Each strut of a hexapod hangs at either end in a joint with two 7 mm pins, at right angles and one above the other. Design the block between them. Keep the two axes as close as you can, since the offset complicates the controller's sums.

Each pin runs in two drawn cup needle bearings, 7 × 11 × 9 mm, side by side. Along each pin the block has 19 mm between clamps, less a 0.3 mm thrust washer of 13 mm diameter at each side. The clamps' caps reach up to 11.9 mm from the pin's axis. About the plate's pin it swings up to 33° over a pocket floor 12 mm below the axis at the lower end, and up to 61° over one 15 mm away at the upper end. About the strut's pin it swings up to 42°, and nothing there comes nearer than 11 mm to the axis. The strut pushes or pulls with up to 1,090 N. Indoors, dry. We build 1,440 a year.

The bearing cups decide the offset. Their 11 mm bores cross, so at 12 mm between the axes just 1 mm of metal is left where they pass, and I stop there.

I mill the block from 303 stainless, 20 mm square and 29 mm long, from its long sides. Each bore is reamed right through in one go, so its two bearings line up, and is 0.03 mm under size for the press. Round the bores, out to 12.5 mm from the axes and so past the clamps' caps, the faces are cut back to 18.35 mm apart, which leaves 0.05 mm between the washers; the clamps are pushed in to take it up.

The ends lie 8.5 mm beyond the axes. With square corners the block would reach 13.1 mm from a pin and strike both the lower pocket's floor and the strut's end. Bevels of 5.5 mm bring that down to 10.4 mm, inside the 11 mm limit, and still leave 3 mm of wall round the cups. Nickel plating finishes it, with the bores plugged: just 0.005 mm of nickel on their walls would tighten the press from 0.03 to 0.04 mm.

CAD program (build123d, mm):

```python
"""Joint block. The plate's pin runs along y through the origin, the strut's pin along x above it."""

import math
from build123d import *

DRILL_POINT = 140
SEAM = 0.3  # chamfer at the mouths of the bores
PIN_OFFSET = 12  # between the two pins of a joint
NEEDLE_OD = 11
BLOCK_W, BLOCK_L, BLOCK_END, BLOCK_BEVEL, BLOCK_RELIEF_R = 20, 18.35, 8.5, 5.5, 12.5
NEEDLE_PRESS = 0.03
UP = (Align.CENTER, Align.CENTER, Align.MIN)
FLIP = Rot(180, 0, 0)


def section(outside, inside=None):
    """Half the section of a turned piece."""
    inside = inside or [(0, outside[0][1]), (0, outside[-1][1])]
    with BuildSketch(Plane.XZ) as half:
        with BuildLine():
            Polyline(*dict.fromkeys(outside + inside[::-1]), close=True)
        make_face()
    return half.sketch


def drilled(d, depth, mouth=0.0, thread_d=0.0, thread_depth=0.0):
    """What a drill takes out, from z = 0 down, with its point, a chamfer to the diameter mouth and a thread."""
    top = max(d, thread_d) / 2
    wall = [(mouth / 2, 0), (top, top - mouth / 2)] if mouth else [(top, 0)]
    wall += [(top, -thread_depth), (d / 2, -thread_depth)] if thread_d else []
    wall += [(d / 2, -depth), (0, -depth - d / 2 / math.tan(math.radians(DRILL_POINT / 2)))]
    with BuildPart() as hole:
        revolve(section(wall[::-1]), Axis.Z)
    return hole.part


with BuildPart() as block:
    with Locations((0, 0, -BLOCK_END)):
        Box(BLOCK_W, BLOCK_W, PIN_OFFSET + 2 * BLOCK_END, align=UP)
    chamfer(block.edges().filter_by(Axis.Y).group_by(Axis.Z)[0] + block.edges().filter_by(Axis.X).group_by(Axis.Z)[-1], BLOCK_BEVEL)
    for pin in (Rot(90, 0, 0), Pos(0, 0, PIN_OFFSET) * Rot(0, 90, 0)):
        with Locations(pin * Pos(0, 0, BLOCK_L / 2), pin * FLIP * Pos(0, 0, BLOCK_L / 2)):
            Cylinder(BLOCK_RELIEF_R, BLOCK_W, align=UP, mode=Mode.SUBTRACT)
            add(drilled(NEEDLE_OD - NEEDLE_PRESS, BLOCK_L / 2, NEEDLE_OD + 2 * SEAM), mode=Mode.SUBTRACT)

result = block.part
```
